The filter basket of a pool cleaner is lifted out full, by its cover, then opened and tipped out. Design that cover; 40,000 a year.

Datum: the hinge axis. "Back" is toward the basket's low end.
- Hinge: a 3 mm pin on each side, from 116 to 126 mm off the centre plane. It opens 115°.
- Basket rim: the front wall's top is 17 mm forward and 9 mm down; the back wall's top is 99 mm back and 70 mm down. The inside is 241 mm wide at the front top and 237 mm at the back. Behind the hinge the side walls have a 1.5 mm step to lie on.
- Catch: a barb 6 mm wide on the back wall, flat underneath, 86 mm down, its tip 101 mm back.
- Load: 1 kg of debris and 0.4 kg of basket, centred about 50 mm back.
- The cleaner's lid shuts closely over it and is all that can hold cover and basket down under water. At 118 mm off the centre plane its inside passes through two points: 59.6 mm back and 9.6 mm down, and 82.4 mm back and 29.6 mm down.
- Wet fingers, no tools.

The cover carries the load, so its handle belongs over the debris: a hollow bar 12 mm wide and 90 mm long, 38 to 50 mm behind the hinge. Under it is a well that leaves 23 mm for fingers and opens toward the back.

Moulded polypropylene bends without cracking, which the catch needs. This is a tab 16 mm wide and about 1.6 mm thick, whose window snaps over the barb by 1.3 mm. Of the 14 N lifted, about 6 N hang on the catch. They bear on the barb's flat underside, so they do not depend on the snap force.

The skin is 2 mm thick, follows the rim from flat to steep, and lies on the step with 0.2 to 0.4 mm of play at the sides. A flange along each side stiffens it and carries a 3.3 mm hinge bore. Polypropylene floats, so the flanges rise to within 0.7 mm of the shut lid, which then keeps cover and basket down.

CAD program (CadQuery, mm):

```python
"""Basket cover, drawn where it lies in the cleaner: the hinge axis is at x = 54, z = 188, and the centre plane at y = 0. +x points back, to the tail, and +z up."""

import math
import cadquery as cq

DRAFT = 1  # usual mould draft, degrees
FINE_DRAFT = 0.6  # on deep walls, ribs and seats
SKIN = 2.2  # thickness of the cleaner's lid
PLAY = 0.3
ARCH = [(-125, 234.8, 13.5), (-85, 235, 13), (-55, 233, 10), (-15, 228.3, 5.5), (28, 220.3, 2), (56, 211.8, 3), (85, 197.8, 4.5),
        (114, 179, 5), (137, 159, 4.5), (154, 139, 3.5), (166.5, 117.5, 2), (173.5, 97, 0.7), (176.2, 80, 0), (177.6, 62, 0)]
PANEL_Y = 141  # half width of the cleaner's lid
LATCH_PIN = 3
BASKET_Z, BASKET_WALL = 23, 2
BASKET_FOOT, BASKET_LEAN = (38.5, 136, 117), (0.7, 9.5, 2)  # front, back and half width at the floor; lean of those walls
BASKET_R = 10
SEAT_X, SEAT_W, COVER_PLAY = 60, 1.5, 0.2  # the upper walls step out from here on, and the cover lies on the step
BASKET_SILL, TAIL_SILL = 177, 118  # levels of the cover's underside at the front (less 0.2) and at the back
BASKET_PIVOT = (54, 188)
COVER_GAP = 0.7  # between the cover's flanges and the shut lid
HANDLE_X, HANDLE_Y, HANDLE_Z, HANDLE_WELL = (92, 104), 45, 173, (68, 150)  # bar over the load; front end and floor of the well under it
TAB_X = 153.6
TAB_T = 1.5
TAB_W = 16
TAB_Z = 97
TAB_BARB = 102


def slope(degrees):
    return math.tan(math.radians(degrees))


def outline(points, plane):
    """A closed wire through corners (u, v) or (u, v, radius)."""
    face = cq.Face.makeFromWires(cq.Wire.makePolygon([(p[0], p[1], 0) for p in points], close=True))
    for u, v, r in (p for p in points if len(p) > 2 and p[2]):
        corner = min(face.Vertices(), key=lambda c: math.dist(c.toTuple(), (u, v, 0)))
        face = face.fillet2D(r, [corner])
    return face.outerWire().moved(plane.location)


def both_sides(points):
    """The corners of a figure that is even about v = 0, from those of one half."""
    return [*points, *((p[0], -p[1], *p[2:]) for p in reversed(points) if p[1])]


def level(z):
    return cq.Plane.named("XY", (0, 0, z))


def upright(y):
    return cq.Plane.named("XZ", (0, y, 0))


def across(points, y0, y1):
    """A side view (x, z), drawn out from y0 to y1."""
    return cq.Workplane(obj=cq.Solid.extrudeLinear(outline(points, upright(y0)), [], cq.Vector(0, y1 - y0, 0)))


def skin(*wires):
    return cq.Workplane(obj=cq.Solid.makeLoft(list(wires), True))


def block(x0, x1, y0, y1, foot, tip, r=0, draft=FINE_DRAFT):
    """A rib, pad or pocket along z, with these sizes at its foot and narrowing to its tip."""
    return skin(*(outline([(x0 + e, y0 + e, q), (x1 - e, y0 + e, q), (x1 - e, y1 - e, q), (x0 + e, y1 - e, q)], level(z))
                  for z, e in ((foot, 0), (tip, abs(tip - foot) * slope(draft))) for q in [max(r - e, 0.3) if r else 0]))


def arch_point(row, y, depth):
    """A point of the cleaner's arched lid at one row of ARCH (x, z, crown across the width), that deep under its outer face."""
    (x0, z0, _), (x, z, crown), (x1, z1, _) = ARCH[max(row - 1, 0)], ARCH[row], ARCH[min(row + 1, len(ARCH) - 1)]
    return cq.Vector(x, y, z) + cq.Vector(z0 - z1, 0, x1 - x0).normalized() * (crown * (1 - (y / PANEL_Y) ** 2) - depth)


def basket_wall(which, z, depth):
    """Where the front (0), back (1) or side (2) of the basket lies at that height, that deep inside."""
    out = -1 if which == 0 else 1
    return BASKET_FOOT[which] + out * ((z - BASKET_Z) * slope(BASKET_LEAN[which]) - depth / math.cos(math.radians(BASKET_LEAN[which])))


def basket_form(depth):
    return skin(*(outline(both_sides([(basket_wall(k, z, depth), basket_wall(2, z, depth), BASKET_R - depth) for k in (0, 1)]), level(z))
                  for z in (BASKET_Z + depth, 225)))


def over_cover(depth, start):
    """All that lies above the cover's face, or above what is that deep under it, from x = start to the tail."""
    line = cover_line(depth)
    return across([(start, line[0][1]), *line[1:-1], (180, line[-1][1]), (180, 230), (start - 0.5, 230)], -150, 150)


def cover_room(play, start):
    """Between the upper side walls, above the step that the cover lies on."""
    points = [(s * basket_wall(2, z, BASKET_WALL - SEAT_W + play), z) for s, z in ((1, 100), (1, 235), (-1, 235), (-1, 100))]
    sides = cq.Workplane("YZ").polyline(points).close().extrude(200)
    return sides.intersect(over_cover(BASKET_WALL, start))


def cover_line(depth):
    """Side view of the basket's cover: flat at the front, then down along the cleaner's lid."""
    z = BASKET_SILL + BASKET_WALL + 0.2 - depth
    return [(36, z), (93 - 0.4 * depth, z, 30 - depth), (133 - 0.8 * depth, 145 - 0.6 * depth, 60 - depth), (149 - 0.6 * depth, TAIL_SILL + BASKET_WALL - depth, 1 + depth), (156, TAIL_SILL + BASKET_WALL - depth)]


def handle_well(grow):
    """Room for the fingers under the handle: open upward and towards the tail."""
    (x, z), y = HANDLE_WELL, HANDLE_Y + grow
    plan = skin(*(outline(both_sides([(60, y + e - 0.6), (150, y + e + 0.9)]), level(h)) for h, e in ((140, -0.3), (190, 0.5))))
    return plan.intersect(across([(x - grow - 0.6, 185), (x - grow, z - grow, 10 + grow), (150, z - grow - 1.4), (150, 185)], -60, 60))


px, pz = BASKET_PIVOT
cover = across([*cover_line(0), *reversed(cover_line(BASKET_WALL))], -130, 130)
wide = cover_room(2 * COVER_PLAY, SEAT_X + 6).translate((0, 0, -1)).intersect(basket_form(-4))
cover = cover.intersect(basket_form(BASKET_WALL + COVER_PLAY).union(wide))

# flanges stiffen it and carry its pivots; by them the shut lid keeps cover and basket down, which would float
crest = [(p.x, p.z) for p in (arch_point(row, 118, SKIN + COVER_GAP) for row in (8, 7))]
side = across([(px - 4.5, 125), (142.5, 125), (142, 144), *crest, (82, pz + 4), (px - 4, pz + 4, 3.5)], 100, 130)
side = side.cut(across([(30, 100), (30, cover_line(1)[0][1]), *cover_line(1)[1:], (156, 100)], 90, 140))
line = [(40, 119.9), (93, 119.9), (150, 117.3)]
wall = skin(*(outline([*((x, y - e) for x, y in line), *((x, y - 3.6 + e) for x, y in reversed(line))], level(z))
              for z, e in ((124, 0), (194, 70 * slope(FINE_DRAFT)))))
flange = side.intersect(wall)
cover = cover.union(flange).union(flange.mirror("XZ"))

# the handle: a hollow bar across a well, with a cheek at each end
(h0, h1), top = HANDLE_X, cover_line(0)[0][1]
outer = across([(20, 100), (20, top), (h1 + 2, top, 3), (h1 + 26, HANDLE_WELL[1] - 4), (h1 + 26, 100)], -60, 60)
cheeks = block(60, 140, -HANDLE_Y - 2.9, HANDLE_Y + 2.9, HANDLE_WELL[1] - 4, 185).intersect(outer).intersect(over_cover(BASKET_WALL / 2, SEAT_X))
cover = cover.union(handle_well(BASKET_WALL).intersect(outer)).union(cheeks)
cover = cover.cut(handle_well(0))
cover = cover.union(across([(h0, HANDLE_Z), (h1, HANDLE_Z + 0.2, 3), (h1, top), (h0 + 0.1, top)], -HANDLE_Y - 1.5, HANDLE_Y + 1.5))
cover = cover.cut(block(h0 + BASKET_WALL, h1 - BASKET_WALL, -HANDLE_Y, HANDLE_Y, top, HANDLE_Z + BASKET_WALL + 0.1, 1, DRAFT))

# the catch: a tab whose window snaps over the basket's barb
cover = cover.union(block(TAB_X, TAB_X + TAB_T + 0.3, -TAB_W / 2, TAB_W / 2, TAIL_SILL + 1, TAB_Z))
cover = cover.cut(cq.Workplane(origin=(TAB_X - 1, 0, TAB_BARB - 0.1)).box(6, 8, 8.1, centered=(False, True, False)))
cover = cover.cut(cq.Workplane("XZ", origin=(px, 0, pz)).circle((LATCH_PIN + PLAY) / 2).extrude(130, both=True))

result = cover
```
